Background: a robot's drive wheel slides onto the end of its axle. A key takes the torque; this part only keeps the wheel from coming off.

Requirements:
- Clamp the wheel's aluminium hub against a shoulder further in. The hub's end face is 32 mm across, with a 20 mm bore and 0.5 mm chamfers. The bore's keyway, 6 mm wide and 2.8 mm deep, runs out through this face.
- The 20 mm axle ends 1 mm inside that face and has a central M8 thread, 16 mm deep.
- Withstand a screw preload of about 15 kN without marking the hub.
- Come off with one ordinary key, for wheel service.
- Sit clean at ankle height, with no sharp outer edge.
- Three a year.

Because the axle stops 1 mm short, a plain disc under one M8 screw bears on the hub alone and really clamps it. The disc is 30 mm across, just inside the hub's edge. After chamfers it touches between about 21 and 29.4 mm, or 317 mm² without the keyway's mouth, so 15 kN presses on the aluminium with 47 MPa, as long as the disc stays flat.

It is turned from C45 bar, 5 mm thick. Shear round the 13 mm screw head is 15,000 / (π × 13 × 5) = 73 MPa, easy for this steel. Bending is the harder test. The screw head presses at a mean radius of 5.35 mm and the hub at 12.6 mm, which puts 15,000 × (12.6 − 5.35) / π = 34,600 N mm on a section through the disc's middle. That section, 21.6 mm wide without the bore, carries 21.6 × 5² / 4 × 305 MPa = 41,000 N mm once it yields right through, in normalised C45. So the disc won't give way, with a fifth to spare, but it won't stay flat either. Its faces would have to carry 34,600 / (21.6 × 5² / 6) = 385 MPa on average, and they yield at 305 MPa. The disc dishes for good when the screw is first tightened, then bears on the inner edge of the hub's face and can mark the aluminium. As drawn, it misses that need.

It must be 8 mm thick. The average then falls to 34,600 / (21.6 × 8² / 6) = 150 MPa, and the peak, at the edge of the bore, is about 300 MPa, just short of yielding. An M8 × 20 screw has 14 mm in the thread with the disc as drawn, and 11 mm with the thicker one, which is still enough in steel.

The bore is 8.4 mm. The outer rim has a 1 mm chamfer toward the ankle and 0.3 mm on the clamping side. Blackening gives light rust protection.

The model, in OpenSCAD:

```openscad
// Axle cap.

$fn = 96;

CLEAR_8 = 8.4;  // ISO 273
AXLE_CAP_D = 30;
AXLE_CAP_T = 5;
BOTTOM_CHAMFER = 0.3;
TOP_CHAMFER = 1;

module axle_cap() {
    r = AXLE_CAP_D / 2;
    bore_r = CLEAR_8 / 2;

    rotate_extrude()
        polygon([
            [bore_r, 0],
            [r - BOTTOM_CHAMFER, 0],
            [r, BOTTOM_CHAMFER],
            [r, AXLE_CAP_T - TOP_CHAMFER],
            [r - TOP_CHAMFER, AXLE_CAP_T],
            [bore_r, AXLE_CAP_T]
        ]);
}

axle_cap();
```
